Carry a cat toy's lure round a fixed column, endlessly and both ways, at about 37 rpm. Datum: the column's axis and its flat ABS deck, which reaches radius 51 mm.

Inside stands a journal of radius 34 mm, 3.7 mm high, with a post of radius 28 above it. A thrust washer of radius 39 brings the running face to 0.5. The drive pinion has 15 teeth, module 1, 20°, shift 0.3, thinned by 0.15 mm. It sits 22.5 mm off the axis, from 3.7 to 9.3 high. A fixed cover lies at 10.3, with a skirt at radius 47 to 49 that hangs down to 7.

The lure's stalk stands at radius 83.5. Its shoulder sits at 9, and its split foot, 5 mm radially by 4 mm, latches under an edge at -3.

Loads: 20 N down on the lure, or 10 N outward at height 40. Crumbs and hair are about. 50,000 a year.

Gear, bearing and arm turn together, so I mould them as one piece in acetal, which slides well on ABS. One core forms bore and teeth, so they run true to each other.

The bore is 68.5 mm, for 0.5 mm of play. The 60 internal teeth sit just above the journal, from 4 to 9 mm, which leaves 1.3 mm under the cover. Their spaces are 0.15 mm wider than nominal, for 0.3 mm of backlash with the pinion.

The arm is 3.2 mm thick and passes under the skirt with 2.3 mm to spare. It narrows from 21 to 9 mm as the bending moment falls. With 20 N on the lure, the section at the washer's edge sees 20 x 44.5 = 890 N mm over 33.6 mm³, or 26 MPa. A heel at radius 50 hangs 0.5 mm above the deck and stops the arm if it sags further.

The stalk's socket is 12 mm deep, so an outward pull is held by a long couple. Its mouth is bevelled to guide the foot in.

The model, in build123d:

```python
"""Ring gear arm. The column's axis is z, and its deck lies at z = 30, so heights here are 30 more than those above the deck."""

import math
from build123d import *

WALL = 2
ROOT_R = 0.6
DRAFT = 1
DECK_Z = 30
JOURNAL_R = 34
JOURNAL_Z = 33.7
POST_R = 28
MODULE = 1
RING_TEETH = 60
SHIFT = 0.3
PRESSURE_ANGLE = 20
BACKLASH = 0.3
FACE_W = 5
WASHER_T = 0.5
WASHER_R = 39
JOURNAL_PLAY = 0.5
RING_Z, TEETH_Z = DECK_Z + WASHER_T, JOURNAL_Z + 0.3
LURE_R = 83.5
ARM_Z, ARM_T, ARM_ROOT_W, ARM_TIP_W, SOCKET_Z, SOCKET_TOP_Z = 31.5, 3.2, 21, 9, 27, 39
HEEL_R, HEEL_W = 50, 13  # a paw on the lure puts the heel down on the column's deck
STALK_FOOT_L = 5
STALK_FOOT_W = 4


def tan(degrees):
    return math.tan(math.radians(degrees))


def polar(radius, degrees):
    return radius * math.cos(math.radians(degrees)), radius * math.sin(math.radians(degrees))


def section(*path, plane=Plane.XZ):
    """A closed sketch. A pair is a corner, a third number rounds it, and a list of pairs is a smooth curve."""
    runs = [[p[:2] for p in step] if isinstance(step, list) else [step[:2]] for step in path]
    with BuildSketch() as sketch:
        with BuildLine():
            for run, following in zip(runs, runs[1:] + runs[:1]):
                if len(run) > 1:
                    Spline(*run, tangents=[(0, 1), (-1, 0)] if run[-1][0] == 0 else [(1, 0), (0, -1)] if run[0][0] == 0 else None)
                if run[-1] != following[0]:
                    Line(run[-1], following[0])
        make_face()
        for step in path:
            if isinstance(step, tuple) and len(step) == 3:
                fillet(sketch.vertices().sort_by_distance(step[:2])[0], step[2])
    return plane * sketch.sketch


def turned(*path, arc=360):
    """The solid that a section sweeps about z; part of a turn lies evenly about +x."""
    with BuildPart() as part:
        revolve(section(*path, plane=Plane.XZ.rotated((0, 0, -(arc % 360) / 2))), Axis.Z, arc)
    return part.part


def pin(d, z0, z1, draft=DRAFT, lead=0.0):
    """A round boss or core pin, d across at z0 and drafted toward z1, where it may have a lead-in."""
    r, way = d / 2 - abs(z1 - z0) * tan(draft), math.copysign(1, z1 - z0)
    tip = [(r, z1 - way * lead), (r - lead, z1)] if lead else [(r, z1)]
    return turned((0, z0), (d / 2, z0), *tip, (0, z1))


def pad(w, length, z0, z1, radius=0.0, draft=DRAFT):
    """A rib or block, w by length at z0 and drafted toward z1."""
    with BuildPart() as part:
        for z, less in ((z0, 0), (z1, abs(z1 - z0) * tan(draft))):
            with BuildSketch(Plane.XY.offset(z)):
                RectangleRounded(w - 2 * less, length - 2 * less, radius - less) if radius else Rectangle(w - 2 * less, length - 2 * less)
        loft(ruled=True)
    return part.part


def teeth(count, inner_r, outer_r, fatter):
    """The outline of an involute wheel with a tooth on +x, between two radii."""
    pitch_r = MODULE * count / 2
    base_r = pitch_r * math.cos(math.radians(PRESSURE_ANGLE))
    involute = lambda r: math.degrees(math.tan(a := math.acos(min(base_r / r, 1))) - a)
    half = math.degrees((MODULE * (math.pi / 2 + 2 * SHIFT * tan(PRESSURE_ANGLE)) + fatter) / (2 * pitch_r)) + involute(pitch_r)
    start = max(base_r, inner_r)
    flank = [(r, half - involute(r)) for r in (start, start + 0.4 * (outer_r - start), outer_r)]
    with BuildSketch() as sketch:
        with BuildLine():
            for k in range(count):
                middle, step = 360 * k / count, 360 / count
                for side in (-1, 1):
                    ThreePointArc(*[polar(r, middle + side * a) for r, a in flank])
                    if start > inner_r:
                        Line(polar(inner_r, middle + side * flank[0][1]), polar(start, middle + side * flank[0][1]))
                ThreePointArc(*[polar(outer_r, middle + side * flank[-1][1]) for side in (-1, 0, 1)])
                ThreePointArc(*[polar(inner_r, middle + a) for a in (flank[0][1], step / 2, step - flank[0][1])])
        make_face()
    return sketch.sketch


bore_r, top, pitch_r = JOURNAL_R + JOURNAL_PLAY / 2, TEETH_Z + FACE_W, MODULE * RING_TEETH / 2
with BuildPart() as ring:
    revolve(section((bore_r + 0.4, RING_Z), (WASHER_R, RING_Z), (WASHER_R - 0.05, RING_Z + WALL), (bore_r + WALL, RING_Z + WALL, ROOT_R), (bore_r + WALL - 0.1, TEETH_Z + 1.5),
                    (bore_r, TEETH_Z + 2.5), (bore_r - 0.1, top), (POST_R, top), (POST_R, TEETH_Z), (bore_r, TEETH_Z), (bore_r, RING_Z + 0.4)), Axis.Z)
    extrude(Plane.XY.offset(TEETH_Z) * teeth(RING_TEETH, pitch_r - MODULE * (0.9 - SHIFT), pitch_r + MODULE * (1.25 + SHIFT), BACKLASH / 2), amount=FACE_W, mode=Mode.SUBTRACT)
    # the arm, its heel, and the socket for the stalk
    root = bore_r - 0.8
    arm = section((root, -ARM_ROOT_W / 2), (LURE_R, -ARM_TIP_W / 2), (LURE_R, ARM_TIP_W / 2), (root, ARM_ROOT_W / 2), plane=Plane.XY.offset(ARM_Z))
    add(extrude(arm, amount=ARM_T, taper=DRAFT, mode=Mode.PRIVATE) - pin(2 * bore_r + WALL, RING_Z, top, 0))
    add(Pos(HEEL_R, 0) * pad(2.4, HEEL_W, ARM_Z, RING_Z, 1.1, 20))
    with Locations((LURE_R, 0)):
        add(pad(STALK_FOOT_L + 4.4, ARM_TIP_W + 1.4, ARM_Z, SOCKET_TOP_Z, 3))
        add(pad(STALK_FOOT_L + 4.4, ARM_TIP_W + 1.4, ARM_Z, SOCKET_Z, 3))
        add(pad(STALK_FOOT_L + 0.4, STALK_FOOT_W + 0.4, SOCKET_TOP_Z, SOCKET_Z, draft=0.5), mode=Mode.SUBTRACT)
        add(pad(STALK_FOOT_L + 1.4, STALK_FOOT_W + 1.4, SOCKET_TOP_Z, SOCKET_TOP_Z - 0.7, draft=45), mode=Mode.SUBTRACT)

result = ring.part
```
